- Function: the tilting part of a robot's wrist. It swings ±120° about A5 between two cheeks and carries the turning tool drive A6.
- Datum: the crossing of A5 (y) and A6 (x, to the tool).
- A5 gear unit: flange seat at y 105, body 236 mm, 16 M10 on 262 mm.
- Opposite side: a fixed hollow journal with a bearing 125 × 22 mm and a seal 125 × 12 mm, outer face near y −122.
- A6 gear unit: seat at x 222, body 184 mm, 16 M8 on 210 mm. Behind it a support disc of the same diameter, back to x 148.
- A pair of bevel gears turns in oil at the centre.
- Zeroing: a gauge arm for A6 sits on a pad at y −125, with 2 M6 at x 177 and 192, and swings clear round the cheek's 97 mm end radius. A 10 mm notch pin for A5, held in its gear unit's flange, reaches 10 mm into the seat at x −131.
- Room: cheeks at y −126 and 145; behind A5, 150 mm radius.
- Load: 500 kg at x 640 and 300 mm off the axis; peak torque 10.8 kNm about A5.
- Spray and hot scale. 600 pieces a year.

Two crossing drums, one round each axis, hold everything and leave a common hollow in the middle. That hollow is the oil bath for the bevel gears and both gear units. A cored sand casting in ductile iron gives this shape in one tight piece, with threads strong enough for the gear units' screws.

The A5 drum is 286 mm across at its flange and 270 mm behind it, so it swings inside the 150 mm radius. On the other side it narrows to a 168 mm hub with a 125 mm bore, 35 mm deep, for bearing and seal. Its face at y −122 leaves 4 mm to the cheek.

The nose is 244 mm across. Its 184 mm bore runs 74 mm deep, so that one setting aligns gear unit and support disc. Where the wall is about 17 mm, the load's 4.9 kN × 0.58 m gives 5 MPa at rest, and the peak torque of 10.8 kNm only 18 MPa.

The ring with the A5 threads runs on through the nose's hollow, so that all sixteen screws find full depth. A plug on top fills and drains the oil.

The part in CadQuery (millimetres):

```python
"""Swivel housing."""

import math
import cadquery as cq

STOCK = 3  # left on cast faces that are milled


def facing(origin, axis):
    """A plane at origin whose normal is axis."""
    return cq.Plane(origin, (0, 1, 0) if abs(axis[0]) > 0.9 else (1, 0, 0), axis)


def polar(radius, angle, centre=(0, 0)):
    return centre[0] + radius * math.cos(math.radians(angle)), centre[1] + radius * math.sin(math.radians(angle))


def ring(radius, count, first=0):
    return [polar(radius, first + 360 * k / count) for k in range(count)]


def box(u0, u1, v0, v1, *radius):
    """The corners of a rectangle."""
    return [(u0, v0, *radius), (u1, v0, *radius), (u1, v1, *radius), (u0, v1, *radius)]


def beyond(radius, angle, length):
    """The point this far along the tangent from a point of a circle."""
    return polar(length, angle + 90, polar(radius, angle))


def sector(inner, outer, half, straight):
    """The corners of a piece of a ring about the u axis, which runs on straight at both ends."""
    middle = lambda r: (r / math.cos(math.radians(half)), 0, r)
    end = lambda r, side: beyond(r, side * half, side * straight)
    return [end(outer, -1), middle(outer), end(outer, 1), end(inner, 1), middle(inner), end(inner, -1)]


X = (1, 0, 0)
Y = (0, 1, 0)
Z = (0, 0, 1)
RIGHT = (0, -1, 0)
SIDE = facing((0, 0, 0), RIGHT)  # outlines seen from -y; heights on it count toward -y
NOSE = facing((0, 0, 0), X)
PITCH = {6: 1, 8: 1.25, 10: 1.5, 16: 2}

SHORT_GAUGE = 12
GAUGE_GAP = 2
NOTCH_PIN_L = 50
NOTCH_PIN_ROOM_D = 11
GAUGE_ARM_T = 6

A5_FLANGE_R, A5_BODY_R, A5_SEAT = 143, 118, 40
A6_BODY_R, A6_SEAT = 92, 40
A5_DOWEL_R = 131
CHEEK_LEFT = 145
NOSE_R, SWIVEL_HUB_R, A6_X = 122, 84, 262
A5_FACE = CHEEK_LEFT - A5_SEAT
A6_FACE = A6_X - A6_SEAT
SWIVEL_A5_SEAT = facing((0, A5_FACE, 0), Y)
SWIVEL_SIDE_SEAT = facing((0, -122, 0), RIGHT)
NOSE_SEAT = facing((A6_FACE, 0, 0), X)
SKIRT_R = 117
GAUGE_PAD = facing((A6_X - 10, -SKIRT_R - GAUGE_GAP - SHORT_GAUGE + GAUGE_ARM_T, 0), RIGHT)
SWIVEL_PLUG = facing((0, 0, 137), Z)


def outline(corners, on):
    """A closed wire through corners (u, v), or (u, v, radius) where they are rounded."""
    points = [cq.Vector(*c[:2]) for c in corners]
    wire = cq.Workplane(on)
    for k, (corner, p) in enumerate(zip(corners, points)):
        run = [p]
        if len(corner) == 3:
            a, b = (points[k - 1] - p).normalized(), (points[(k + 1) % len(points)] - p).normalized()
            half = math.acos(a.dot(b)) / 2
            leg, sag = corner[2] / math.tan(half), corner[2] / math.sin(half) - corner[2]
            run = [p + a * leg, p + (a + b).normalized() * sag, p + b * leg]
        wire = wire.lineTo(run[0].x, run[0].y) if k else wire.moveTo(run[0].x, run[0].y)
        if len(run) == 3:
            wire = wire.threePointArc((run[1].x, run[1].y), (run[2].x, run[2].y))
    return wire.close()


def turned(profile, on, angle=360):
    """Revolves a profile (radius, height) about the plane's normal."""
    return outline(profile, cq.Plane(on.origin, on.xDir, on.yDir * -1)).revolve(angle, (0, 0, 0), (0, 1, 0))


def boss(on, radius, depth):
    """A cast boss that widens from its face down into the wall."""
    return turned([(0, 0), (radius, 0, 2), (radius + depth / 5, -depth), (0, -depth)], on)


def pad(on, u0, u1, half, depth):
    """A cast pad that widens from its face down into the wall."""
    wires = [
        outline(box(u0 - z / 5, u1 + z / 5, -half - z / 5, half + z / 5, 4), cq.Plane(on.origin - on.zDir * z, on.xDir, on.zDir)).val()
        for z in (0, depth)
    ]
    return cq.Workplane(obj=cq.Solid.makeLoft(wires, True))


def machined(on, radius, bore, depth, height=STOCK + 1, chamfer=1):
    """The room over a machined face with a chamfered bore."""
    r = bore / 2
    return turned([(0, height), (radius, height), (radius, 0), (r + chamfer, 0), (r, -chamfer), (r, -depth), (0, -depth)], on)


def drilled(on, spots, profile):
    tool = turned(profile, cq.Plane.named("XY")).val()
    return cq.Workplane(on).pushPoints(spots).eachpoint(lambda loc: tool.moved(loc), True)


def thread(on, spots, size, depth):
    r, bottom = (size - PITCH[size]) / 2, depth + 2 * PITCH[size]
    return drilled(on, spots, [(0, 0.5), (size / 2, 0.5), (size / 2, -depth), (r, -depth), (r, -bottom), (0, -bottom - 0.6 * r)])


def tapped(on, spots, size, length, grip):
    return thread(on, spots, size, length - grip + 2 * PITCH[size])


def swivel_casting():
    left, r5, nose, r6 = A5_FACE + STOCK, A5_BODY_R, A6_FACE + STOCK, A6_BODY_R
    band = cq.Plane((0, 0, 0), (0, *polar(1, 145)), X)
    return (
        turned([(0, -left), (A5_FLANGE_R, -left), (A5_FLANGE_R, -72, 6), (135, -62, 10), (135, 62, 90), (SWIVEL_HUB_R, 117),
            (SWIVEL_HUB_R, 122 + STOCK), (0, 122 + STOCK)], SIDE)
        .union(turned([(0, 10), (NOSE_R - 10, 10), (NOSE_R - 3, 150), (NOSE_R, 156), (NOSE_R, nose), (0, nose)], NOSE))
        .union(pad(GAUGE_PAD, -84, -36, 12, 8))
        .union(turned([(112, 106), (NOSE_R + 1, 110, 3), (NOSE_R + 1, 122, 3), (112, 126)], band, 70))
        .union(boss(SWIVEL_PLUG, 18, 8))
        .cut(turned([(0, -130), (r5 - STOCK, -130), (r5 - STOCK, 16 - left), (r5 + 3, 22 - left), (r5 + 3, 52, 70), (76, 94, 8), (0, 94)], SIDE))
        .cut(turned([(0, 60), (92, 60), (101, 136, 8), (r6 - 8, 136), (r6 - 8, 151), (r6 - STOCK, 151), (r6 - STOCK, 240), (0, 240)], NOSE))
        # the ring with the A5 reducer's threads runs on through the nose's hollow
        .union(outline(sector(r5 + 4, A5_FLANGE_R - 1, 40, 5), facing((0, A5_FACE, 0), RIGHT)).extrude(A5_FACE - 72))
        .union(turned([(0, 80), (75, 80, 3), (80, 105), (0, 105)], SIDE))
        .cut(cq.Workplane("XZ").workplane(offset=70).circle(57).extrude(60))
    )


# the pin is tight in the reducer's flange only
pin_r, pin_depth = NOTCH_PIN_ROOM_D / 2, NOTCH_PIN_L - A5_SEAT + 2
A5_PIN_ROOM = drilled(facing((-A5_DOWEL_R, A5_FACE, 0), Y), [(0, 0)],
    [(0, 0.5), (pin_r, 0.5), (pin_r, -pin_depth), (0, -pin_depth - 0.6 * pin_r)])

result = (
    swivel_casting()
    .cut(machined(SWIVEL_A5_SEAT, 146, 2 * A5_BODY_R, 16, 19))
    .cut(machined(SWIVEL_SIDE_SEAT, 88, 125, 35))
    .cut(machined(NOSE_SEAT, NOSE_R + 2, 2 * A6_BODY_R, 74))
    .cut(tapped(SWIVEL_A5_SEAT, ring(131, 16, 11.25), 10, 35, 15))
    .cut(tapped(NOSE_SEAT, ring(105, 16, 11.25), 8, 35, 18))
    .cut(tapped(GAUGE_PAD, [(-60, 0), (-75, 0)], 6, 16, GAUGE_ARM_T))
    .cut(A5_PIN_ROOM)
    .cut(thread(SWIVEL_PLUG, [(0, 0)], 16, 26))
)
```
